One bar moves all eight pistons of a pipetting head and, below its zero, pushes off the used tips.

Datum: middle of the piston row, which runs along Y; Z 0 is the bar's underside at zero.

- Pistons at 9 mm pitch. Their heads, 3 mm across and 2 high, rest on a comb plate below the bar and are pressed down by O-rings 3 mm across, squeezed to 0.8 mm. The comb takes M3 screws at X -5.5, Y 0 and ±27.
- Screw nut from above at X 10, Y 0: barrel 8 mm, two M3 at Y ±7.
- Two ground 4 mm steel guide rods at X 10, Y ±24, fixed in an acetal block; 15 to 35 °C.
- Two 5 mm push rods below, at X 10, Y ±33.5: 60 N each.
- Travel: 11 mm down, 36 mm up, stopping on a shelf at Z 48.
- M6 steel sensor target from above at X 19, Y -20.
- Room: X above -10, Y above -42.
- 100 a year.

The bar slides on two steel rods and is drilled from both faces. Free-cutting brass C360 suits both: it runs on ground steel without bushes and drills cleanly. I mill it from a block, 34 x 76 x 12 mm. The shelf at Z 48 and the 36 mm stroke fix the 12 mm.

One guide hole is 4.05 mm and locates the bar. The other is 4.2 mm, because the acetal block moves the rods apart: 48 mm x 0.00011 x 20 K = 0.1 mm. Two close holes would bind.

Each piston head has a pocket 3.2 mm wide and 2.8 mm deep: 2 mm for the head, 0.8 mm for the squeezed ring. That removes up-and-down play, which would be lost volume at each reversal.

The push rods meet plain underside near the ends. Their 60 N at 33.5 mm from the nut bends the bar by 2 N·m. At the middle about 23 mm of width is left beside the holes: 2,010 / (23 x 12² / 6) = 3.6 MPa.

The part in build123d (millimetres):

```python
"""Drive bar. X and Y count from the brief's datum; the underside, Z 0 in the brief, lies at Z 262 here."""

from build123d import *

WAY = {"+X": (1, 0, 0), "-X": (-1, 0, 0), "+Y": (0, 1, 0), "-Y": (0, -1, 0), "+Z": (0, 0, 1), "-Z": (0, 0, -1)}
PITCH = {2.5: 0.45, 3: 0.5, 4: 0.7, 5: 0.8, 6: 1, 8: 1.25, 10: 1.5}  # ISO metric coarse threads


def grid(firsts, seconds):
    return [(a, b) for a in firsts for b in seconds]


def about(middle, width):
    return middle - width / 2, middle + width / 2


def row(middle, pitch, count):
    return [middle + pitch * (k - (count - 1) / 2) for k in range(count)]


def on(side, level, spots):
    """Places on a face that looks toward side; each spot gives the two other coordinates."""
    k = "XYZ".index(side[1])
    x, y, z = WAY[side]
    return [Plane((*s[:k], level, *s[k:]), x_dir=(abs(z) - y, x, 0), z_dir=(x, y, z)).location for s in spots]


WELL_PITCH = 9
TARGET_D = 6
CHANNELS = grid([0], row(0, WELL_PITCH, 8))
PISTON_D = 3
PISTON_HEAD = 2
CUSHION_H = 0.8  # a squeezed 1 mm O-ring keeps each piston's head on the comb
KEEPER_SCREWS = grid([-5.5], (-27, 0, 27))
BAR_Z = (262, 274)
P_SCREW = (10, 0)
GUIDES = grid([10], (-24, 24))
P_SENSOR = (19, -20)


def block(x, y, z, mode=Mode.ADD):
    with Locations((min(x), min(y), min(z))):
        Box(abs(x[1] - x[0]), abs(y[1] - y[0]), abs(z[1] - z[0]), align=Align.MIN, mode=mode)


def drill(places, d, depth=None):
    with Locations(places):
        Hole(d / 2, depth)


def tap(places, d, depth):
    """A blind thread, with its core hole two pitches deeper."""
    drill(places, d, depth)
    drill(places, d - PITCH[d], depth + 2 * PITCH[d])


low, top = BAR_Z
with BuildPart() as p:
    block((-9, 25), (-38, 38), BAR_Z)
    drill(on("-Z", low, CHANNELS), PISTON_D + 0.2, PISTON_HEAD + CUSHION_H)
    tap(on("-Z", low, KEEPER_SCREWS), 3, 8)
    drill(on("+Z", top, GUIDES[:1]), 4.05)
    drill(on("+Z", top, GUIDES[1:]), 4.2)
    drill(on("+Z", top, [P_SENSOR]), TARGET_D)
    drill(on("+Z", top, [P_SCREW]), 8.2)
    drill(on("+Z", top, grid([P_SCREW[0]], about(P_SCREW[1], 14))), 3)

result = p.part
```
